In the elbow of a folding boom, a 20 mm plate stands 58 mm outside one of the elbow's cheeks and must be joined to it round the knee pin, which is 150 mm across and passes through both. From the pin's axis, a second joint, a 180 mm tube, lies 255 mm aft and 165 mm down, and the plate offers a field 230 mm square, centred on the pin, for this one. The boom can twist the joint about the pin's axis with up to 98 kNm, partly shared by the other tube; 120 are needed a year.

Twist calls for a closed section, and the pin has to pass through it. I use a short piece of S355 box tube, 200 x 200 x 12 mm, sawn to the 58 mm between the plates.

Its bore is 176 mm across, so the pin clears the walls by 13 mm. Outside, 15 mm of plate is left all round for the weld, and the neighbouring tube is about 85 mm away, which lets the torch in.

If this box had to carry the whole 98 kNm alone, the shear stress would be 98 x 10⁶/(2 x 188² x 12) = 116 MPa. S355 yields in shear at about 205 MPa. Two square saw cuts finish the piece.

The part in CadQuery (millimetres):

```python
"""Outrider box: joins the outrider, the plate outside the elbow's cheek, to that cheek.

The knee pin's axis is y; y = 0 lies midway between the elbow's two cheeks.
"""

import cadquery as cq

CHEEK_T = 20
CHEEK_GAP = 262
CHEEK_OUT = CHEEK_GAP + 2 * CHEEK_T
UPPER_Y = -520
ELBOW_BOX = (200, 200, 12)
HORN_OUT = 230
UPPER = (240, 340, 5)
UPPER_ROOT = (UPPER[0] + 6, UPPER[1] + 6, UPPER[2] + 3)  # the upper boom's section is thicker at its root, and flush inside
JIB_T = 25
LEVEL_OFF = 55
MASTER_Y = UPPER_ROOT[0] / 2 + JIB_T + LEVEL_OFF
MASTER_GAP = 2 * MASTER_Y - HORN_OUT  # from the outrider to the nearer of the two plates that hold the boom's folding cylinder
OUTRIDER_Y = UPPER_Y + HORN_OUT / 2 + MASTER_GAP + CHEEK_T / 2

start = OUTRIDER_Y + CHEEK_T / 2
end = -CHEEK_OUT / 2
width, height, wall = ELBOW_BOX
radius = 2 * wall

bore = (
    cq.Workplane("XZ", origin=(0, end, 0))
    .rect(width - 2 * wall, height - 2 * wall)
    .extrude(end - start)
    .edges("|Y")
    .fillet(radius - wall)
)

result = (
    cq.Workplane("XZ", origin=(0, end, 0))
    .rect(width, height)
    .extrude(end - start)
    .edges("|Y")
    .fillet(radius)
    .cut(bore)
)
```
